We need the wall that closes the step between a gate valve's shallow pocket and its deeper hood. Pocket and hood are 5 mm sheet, 414 mm wide outside, and reach 25 and 111 mm behind the mid-plane. A carriage 401 mm wide enters from the hood through a 404 mm opening, 20 mm deep from the mid-plane.

Positions: (height above the long axis, depth behind the mid-plane), mm.

- Hood side, 590 mm from the port's axis: pivot bracket, M8 at (123, 54), (177, 54), (177, 80); 6 mm dowels at (139, 52), (160, 80).
- Air side: actuator flange with a 38 x 3 mm O-ring about (112, 75), round a 25 mm shaft. Four M6, 80 mm apart in height and 40 in depth; 4 mm dowels at (137, 95), (87, 55).

Locking pulls the shaft outward with 4.85 kN. Vacuum 1e-9 mbar, bake 150 °C, 120 a year.

Two mechanisms bolt to opposite faces of this wall, and air must not pass between them. Besides the carriage's opening, only the shaft's 32 mm port isn't blind.

That sets the thickness. An M8 hole with 11 mm of thread needs a core 14 mm deep, which would pierce the 10 mm web. A boss of 128 x 72 mm is therefore 18 mm thick and leaves about 4 mm under those holes, or just under 2 mm below the point of a twist drill.

The boss stands 4 mm proud on both sides. Its faces can be milled after welding, clear of the beads along the web's edges, so the O-ring gets a flat land. When the drive locks, actuator and bracket press on the boss from opposite sides, and most of the 4.85 kN closes through solid metal instead of the sheet.

The wall is milled from 304L, which welds to the sheet around it. A 2 mm chamfer on the hood side of the opening leads the carriage in.

The model, in build123d:

```python
"""Drive wall. X = 0 is the port's axis, with the hood toward -X; Z is the depth behind the mid-plane, and Y points down, so a height is -Y.
The constants that place pivot, boss and holes count Y upward and Z forward; the code turns them over.
Only FOOT_PITCH and FOOT_DOWELS, for the actuator's flange, give depth first and then height, about the shaft."""

from build123d import *

GAP, BODY_W, WALL, BEND_R = 40, 414, 5, 6
HOOD_DEPTH = 111
PRESS = 0.02
PIVOT_X, PIVOT_Y = -640, 150
DRIVE_Y, DRIVE_Z, DRIVE_WALL_X, DRIVE_WALL_T, LEAD_IN = -38, -75, 50, 18, 2
BOSS_Y, BOSS_Z, BOSS_L, BOSS_W, BOSS_H, BOSS_R = -24, -66, 128, 72, 4, 5
PIVOT_SCREWS, PIVOT_DOWELS = [(-27, -54), (27, -54), (27, -80)], [(-11, -52), (10, -80)]
DOWEL_D = 6
DOWEL_OUT = 5
DOWEL_SEAT = (DOWEL_D + PRESS, DOWEL_OUT + 2)  # the blind hole that a dowel's free end slips into
FOOT_PITCH = (40, 80)
FOOT_DOWEL_D = 4
FOOT_DOWELS = [(20, 25), (-20, -25)]
FOOT_DOWEL_SEAT = (FOOT_DOWEL_D + PRESS, DOWEL_OUT + 3)
BELLOWS_BORE = 32
PITCH = {2: 0.4, 3: 0.5, 4: 0.7, 5: 0.8, 6: 1, 8: 1.25, 10: 1.5, 12: 1.75}
DRIVE_FACE = DRIVE_WALL_X + DRIVE_WALL_T
WEB_X = (PIVOT_X + DRIVE_WALL_X + BOSS_H, PIVOT_X + DRIVE_FACE - BOSS_H)
DOWN = (Align.CENTER, Align.CENTER, Align.MAX)


def facing(point, way):
    """A place on a face, with Z pointing out of it."""
    return Plane(point, z_dir=way).location


def grid(pitch_x, pitch_y):
    return [(sx * pitch_x / 2, sy * pitch_y / 2) for sx in (1, -1) for sy in (1, -1)]


def drill(d, depth):
    Cylinder(d / 2, depth, align=DOWN, mode=Mode.SUBTRACT)


def tap(d, depth):
    """A blind thread, with its core hole two and a half pitches deeper."""
    drill(d, depth)
    drill(round(d - PITCH[d], 1), depth + 2.5 * PITCH[d])


def channel(start, end, outside, inside):
    """A length of the pocket between two X, from the valve's middle plane up to those depths."""
    with BuildSketch(Plane.YZ.offset(start)) as outline:
        RectangleRounded(BODY_W, 2 * outside, BEND_R + WALL)
        RectangleRounded(BODY_W - 2 * WALL, 2 * inside, BEND_R, mode=Mode.SUBTRACT)
        Rectangle(BODY_W, outside, align=(Align.CENTER, Align.MAX), mode=Mode.SUBTRACT)
    extrude(outline.sketch, end - start)


def on_drive_wall(places, x=DRIVE_WALL_X, way=-1):
    """Places (y, z) about the lever's pivot on the drive wall's inner face, or on a face parallel to it."""
    return [facing((x, y, z), (way, 0, 0)) for y, z in places]


# The step from hood to pocket, with a lead-in for the carriage. Its boss stands higher than the welds:
# pivot bracket inside, actuator outside, all holes blind but the port
with BuildPart() as wall:
    channel(*WEB_X, HOOD_DEPTH, GAP / 2)
    chamfer(wall.edges().group_by(Axis.X)[0].filter_by_position(Axis.Z, 1, GAP / 2 + 1), LEAD_IN)
    with BuildSketch(Plane.YZ.offset(PIVOT_X + DRIVE_WALL_X)):
        with Locations((-PIVOT_Y - BOSS_Y, -BOSS_Z)):
            RectangleRounded(BOSS_L, BOSS_W, BOSS_R)
    extrude(amount=DRIVE_WALL_T)
    with Locations(Rot(X=180) * Pos(PIVOT_X, PIVOT_Y)):
        with Locations(*on_drive_wall(PIVOT_SCREWS)):
            tap(8, 11)
        with Locations(*on_drive_wall(PIVOT_DOWELS)):
            drill(*DOWEL_SEAT)
        with Locations(Pos(DRIVE_FACE, DRIVE_Y, DRIVE_Z) * Rot(Y=90)):
            drill(BELLOWS_BORE, DRIVE_WALL_T)
            with Locations(*grid(*FOOT_PITCH)):
                tap(6, 10)
            with Locations(*FOOT_DOWELS):
                drill(*FOOT_DOWEL_SEAT)

result = wall.part
```
